A palletizing arm keeps its tool level through two rods, and this link, free on the elbow axis, passes the motion from one to the other. It turns on a bearing pair 47 mm across and 26 mm long, and holds two pairs of 40 x 24 mm for the rods' pins, one 280 mm back and 140 mm up from that axis, one 122 mm forward and 175 mm up. It carries a conduit bracket on two M5 screws 22 mm apart, centred 18 mm back and 176 mm up from the axis and flush with the outer bearing faces. It must also stop the forearm's buffer, 40 mm thick and 103 mm from the axis, at 118° and at 9° from forward: 10 kN then acts on the buffer's outer end, which lies 31 mm inside the outer bearing faces, and the rear rod holds up to 8.3 kN. With the forearm level, the buffer stands at 101° and has to come out sideways past this link; 300 a year.

Stop loads rule here, so the rocker is a ductile-iron sand casting and not aluminium.

A plate 24 mm thick joins three bosses. Its inner face lies 2 mm outside the buffer's end, so the buffer swings past it freely and meets only two solid lugs. These reach 22 mm down alongside the buffer, at the two stop angles. The lower one stands on a nose in front of the hub.

A three-sided window above the hub lets the buffer out with the forearm level. It also saves weight, as do two shallow pockets in each side.

All bearing seats open toward the same outer side and are bored in one set-up, which holds their spacing and keeps the axes parallel. The lower lug's root fillet is the weak spot: I estimate a local 330 MPa against a yield of 320, to be tested.

The model, in build123d:

```python
"""Rocker. X points forward and Y up from the elbow axis, Z outward along it; the outer bearing faces lie at Z = 165."""

import math
from dataclasses import dataclass
from build123d import *

REAR_HORN, FRONT_HORN = (-280, 140), (122, 175)  # short sides of the two parallelograms
TILT_UP, TILT_DOWN, TILT_PAST = 15, 90, 2  # the forearm's range about level; its stops lie that far beyond
HOUSING = 44
EYE, EYE_GAP = 34, 2
ROD_IN = 95
ROD_OUT = ROD_IN + EYE
ROCKER_IN = ROD_OUT + EYE_GAP
ROCKER_OUT = ROCKER_IN + EYE
DRAFT = 1.5
LEAD = 0.5
RAMP, RAMP_ANGLE = 1.2, 30  # lead-in of a seat that an O-ring enters: its width, and its angle to the axis
PITCH = {3: 0.5, 4: 0.7, 5: 0.8, 6: 1, 8: 1.25, 10: 1.5, 12: 1.75, 16: 2}
CLEARANCE = {3: 3.4, 4: 4.5, 5: 5.5, 6: 6.6, 8: 9, 10: 11, 16: 18}
DRILL_POINT = 118
SIDES = {"+X": (1, 0, 0), "-X": (-1, 0, 0), "+Y": (0, 1, 0), "-Y": (0, -1, 0), "+Z": (0, 0, 1), "-Z": (0, 0, -1)}


def polar(radius, angle, centre=(0, 0)):
    return (centre[0] + radius * math.cos(math.radians(angle)), centre[1] + radius * math.sin(math.radians(angle)))


def ring(radius, count, first=0, centre=(0, 0)):
    return tuple(polar(radius, first + k * 360 / count, centre) for k in range(count))


def shifted(points, by):
    return tuple((x + by[0], y + by[1]) for x, y in points)


@dataclass(frozen=True)
class Holes:
    """Like holes, cut from one side of a piece. kind: drill, tap, ream, sink (counterbore), seat (bored to a fit) or recess.
    level: the coordinate of their mouths; at: their other two coordinates; over: metal above the mouth that goes too; ramp: an O-ring enters."""

    kind: str
    side: str
    level: float
    at: tuple
    d: float
    depth: float
    over: float = 0
    fine: float = 0
    ramp: bool = False
    spare: float = 1.5  # drilled beyond a reamer

    @property
    def pitch(self):
        return self.fine or PITCH[self.d]

    @property
    def pilot(self):
        """Diameter and depth of the drilled hole."""
        if self.kind == "tap":
            return round(self.d - self.pitch + 0.01, 1), self.depth + 2.5 * self.pitch
        return (self.d - (0.2 if self.d < 13 else 0.25), self.depth + self.spare) if self.kind == "ream" else (self.d, self.depth)

    def points(self, down=0):
        way, axis = Vector(SIDES[self.side]), "XYZ".index(self.side[1])
        return [Vector(*p[:axis], self.level, *p[axis:]) - way * down for p in self.at]

    def places(self, down=0):
        """A place in each hole, that far down, with Z pointing out of it."""
        return [Location(Plane(p, z_dir=SIDES[self.side])) for p in self.points(down)]

    def seats(self):
        return self.places(self.depth)

    def threads(self):
        return [{"male": False, "d": self.d, "pitch": self.pitch, "from": tuple(a), "to": tuple(b)} for a, b in zip(self.points(), self.points(self.depth))]


def turned(*profile):
    """A solid of revolution about Z through (radius, z)."""
    with BuildPart() as part:
        with BuildSketch(Plane.XZ):
            Polygon(*profile, align=None)
        revolve(axis=Axis.Z)
    return part.part


def cut(*sets):
    """Cuts sets of holes into the piece that is being built."""
    for h in sets:
        r, top = h.d / 2, h.over + 0.1
        wide, long = (RAMP, RAMP / math.tan(math.radians(RAMP_ANGLE))) if h.ramp else (LEAD, LEAD)
        wall = [(r + wide, top), (r + wide, 0), (r, -long)] if h.kind in ("seat", "ream") else [(r, top)]
        wall.append((r, -h.depth))
        if h.kind in ("drill", "tap", "ream"):
            core, deep = h.pilot[0] / 2, h.pilot[1]
            wall += [(core, -h.depth), (core, -deep)] * (h.kind != "drill") + [(0, -deep - core / math.tan(math.radians(DRILL_POINT / 2)))]
        else:
            wall.append((0, -h.depth))
        tool = turned((0, top), *wall)
        add([place * tool for place in h.places()], mode=Mode.SUBTRACT)


def outline(*corners):
    """A face through corners (x, y, radius), anticlockwise."""
    with BuildSketch() as sketch:
        Polygon(*[c[:2] for c in corners], align=None)
        for x, y, *r in corners:
            if r:
                fillet(sketch.vertices().sort_by_distance((x, y, 0))[0], r[0])
    return sketch.face()


def panel(x0, x1, y0, y1, r):
    return outline((x0, y0, r), (x1, y0, r), (x1, y1, r), (x0, y1, r))


def drafted(face, parting, low, high, edges=(0, 0), angle=DRAFT):
    """The face, lying in the parting, drawn down to low and up to high with draft; edges: the radii round its two ends."""
    with BuildPart() as part:
        for height, way, edge in ((parting - low, -1, edges[0]), (high - parting, 1, edges[1])):
            if height > 0:
                half = Solid.extrude_taper(face, (0, 0, height), angle)
                half = half.fillet(edge, half.faces().sort_by(Axis.Z)[-1].edges()) if edge else half
                add(Pos(0, 0, parting) * (half if way > 0 else half.mirror(Plane.XY)))
    return part.part


def boss(at, radius, parting, low, high):
    """A round boss with draft on both sides of the parting."""
    lean = math.tan(math.radians(DRAFT))
    return Pos(*at) * turned((0, low), *[(radius - abs(z - parting) * lean, z) for z in sorted({low, parting, high})], (0, high))


def blend(shapes, radius, above=-math.inf):
    """Joins shapes to the piece that is being built, with a fillet in the seam. above: a parting, in which edges stay sharp."""
    add(shapes)
    fillet(edges(Select.NEW).filter_by(lambda e: e.bounding_box().max.Z > above + 0.1), radius)


def round_off(radius, end=-1):
    """Rounds the edges of the top face, or with end = 0 of the bottom one."""
    fillet(faces().sort_by(Axis.Z)[end].edges(), radius)


SEAT_TIGHT = 0.02
STOP_SLEEVE = 40
J3_STOP_HIGH = 90


@dataclass(frozen=True)
class Pair:
    """A pair of bearings, the length of its eye, and what goes with it."""

    long: float
    bearing: tuple  # bore, outside, width over the cones
    cups: float  # width over the cups
    ribs: float  # across the cones' backs
    lip: float  # bore behind the cups; a seal lies in it
    track: float  # that the seal runs on
    nut: tuple  # thread, across flats, height
    cap: tuple  # diameter, screw circle, thickness

    @property
    def top(self):
        """From the eye's inner face to the nut."""
        return CONE_BACK + self.bearing[2]

    @property
    def middle(self):
        """From the cap's face down to the middle of the pair."""
        return self.long - CONE_BACK - self.bearing[2] / 2

    @property
    def reach(self):
        """From the cap's face down to the cups."""
        return self.middle - self.cups / 2

    @property
    def hollow(self):
        return self.cap[2] - 2.5


PIVOT_SEAL = 4
CONE_BACK = 4.5
HUB = 41
ROD_PAIR = Pair(EYE, (17, 40, 28.5), 24, 26, 37, 30, (16, 24, 8), (56, 47, 11))  # two 30203
HUB_PAIR = Pair(HUB, (25, 47, 33), 26, 35, 44, 32, (24, 36, 12), (66, 56, 13))  # two 32005


def bearing_eye(at, face, pair):
    """The seat for the cups, the lip behind them, the threads of the cap, and from the other side the seal's lead-in."""
    deep = pair.reach + pair.cups
    return (
        Holes("seat", "+Z", face, (at,), pair.bearing[1] - SEAT_TIGHT, deep),
        Holes("recess", "+Z", face - deep, (at,), pair.lip, pair.long - deep + 1),
        Holes("tap", "+Z", face, ring(pair.cap[1] / 2, 4, 45, at), 3, 8),
        Holes("seat", "-Z", face - pair.long, (at,), pair.lip, PIVOT_SEAL),
    )


J3_STOP_RADIUS = 103
J3_STOP_ANGLE = 101
BRACKET_BOLTS = 22
ROCKER_PARTING = (ROCKER_IN + ROCKER_OUT) / 2
ROCKER_THICK, ROCKER_BOSS, ROCKER_HUB, ROCKER_POCKET_DEEP = 24, 29, 36, 6
ROCKER_NOSE = ((100, -20, 40), (136, -27, 8), (124, 7, 7), (36, 24, 24))  # carries the lower lug
ROCKER = ((-30, -8), (20, -20), *ROCKER_NOSE, (42, 80, 60), (72, 138, 50), (128, 150), (118, 200), (-140, 162, 500), (-280, 165), (-282, 115), (-102, 100, 40))
ROCKER_WINDOW = ((-6, 36, 26), (44, 154, 10), (-100, 136, 14))
ROCKER_POCKETS = (((-242, 124, 7), (-108, 112, 7), (-126, 150, 7), (-242, 153, 7)), ((52, 132, 3), (88, 156, 5), (84, 182, 5), (66, 180, 5)))
ROCKER_LUG, ROCKER_BRACKET_AT = (-40, 4, 164, 190), (-18, 176)
STOP_LUG, STOP_LUG_IN = ((92, 0, 2.5), (116, 0, 4), (116, 22, 4), (105, 22, 4)), 112  # out from the elbow axis, and back from the face that is struck; the level of its tip
LOWER_LUG_TURN = 12  # about the buffer: lug and nose so stay clear of the upper arm while the shoulder's rear buffer gives
ROCKER_HORN_HOLES = tuple(bearing_eye(at, ROCKER_OUT, ROD_PAIR) for at in (REAR_HORN, FRONT_HORN))
ROCKER_HUB_HOLES = bearing_eye((0, 0), ROCKER_OUT, HUB_PAIR)
ROCKER_TOOLING = Holes("drill", "+Z", ROCKER_PARTING + ROCKER_THICK / 2 - ROCKER_POCKET_DEEP, ((-222, 138), (-136, 131), (74, 166)), CLEARANCE[5], 13)  # tooling holes
ROCKER_BRACKET_THREADS = Holes("tap", "+Z", ROCKER_OUT, shifted(((-BRACKET_BOLTS / 2, 0), (BRACKET_BOLTS / 2, 0)), ROCKER_BRACKET_AT), 5, 11)


def stop_lug(tilt, way, turn=0):
    """The lug that the forearm's buffer meets at that tilt, on its way up (1) or down (-1). Z runs inward from the parting."""
    bearing, face = J3_STOP_ANGLE + tilt, STOP_SLEEVE / 2 - (ROCKER_PARTING - HOUSING - J3_STOP_HIGH) * math.tan(math.radians(DRAFT))
    buffer, along = polar(J3_STOP_RADIUS, bearing), bearing + turn
    corners = [(*polar(way * (face + back), along + 90, polar(out - J3_STOP_RADIUS, along, buffer)), r) for out, back, r in STOP_LUG]
    return drafted(outline(*corners[::way]), 0, 0, ROCKER_PARTING - STOP_LUG_IN, (0, 1))


def rocker_half(hub, lug, stock, stops=()):
    """The rocker on one side of the parting; hub and lug: how far these stand out from it."""
    high = ROCKER_THICK / 2
    with BuildPart() as half:
        add(drafted(outline(*ROCKER), 0, 0, high, angle=3))
        add(drafted(outline(*ROCKER_WINDOW), high, 0, high, angle=5), mode=Mode.SUBTRACT)
        round_off(3)
        blend([boss(at, ROCKER_BOSS, 0, 0, EYE / 2 + stock) for at in (REAR_HORN, FRONT_HORN)], 4, above=0)
        blend(boss((0, 0), ROCKER_HUB, 0, 0, hub + stock), 4, above=0)
        blend(drafted(panel(*ROCKER_LUG, 5), 0, 0, lug), 3, above=0)
        for stop in stops:
            blend(stop, 2, above=0)
        add([drafted(outline(*pocket), high, high - ROCKER_POCKET_DEEP, high, (2, 0), 12) for pocket in ROCKER_POCKETS], mode=Mode.SUBTRACT)
    return half.part


def rocker_form(stock=0):
    stops = stop_lug(TILT_UP + TILT_PAST, 1), stop_lug(-TILT_DOWN - TILT_PAST, -1, LOWER_LUG_TURN)
    with BuildPart() as form:
        add(Pos(0, 0, ROCKER_PARTING) * rocker_half(EYE / 2, EYE / 2 + stock, stock))
        add(Pos(0, 0, ROCKER_PARTING) * rocker_half(HUB - EYE / 2, EYE / 2, stock, stops).mirror(Plane.XY))
    return form.part


with BuildPart() as rocker:
    add(rocker_form())
    cut(*ROCKER_HORN_HOLES[0], *ROCKER_HORN_HOLES[1], *ROCKER_HUB_HOLES, ROCKER_BRACKET_THREADS, ROCKER_TOOLING)

result = rocker.part
```
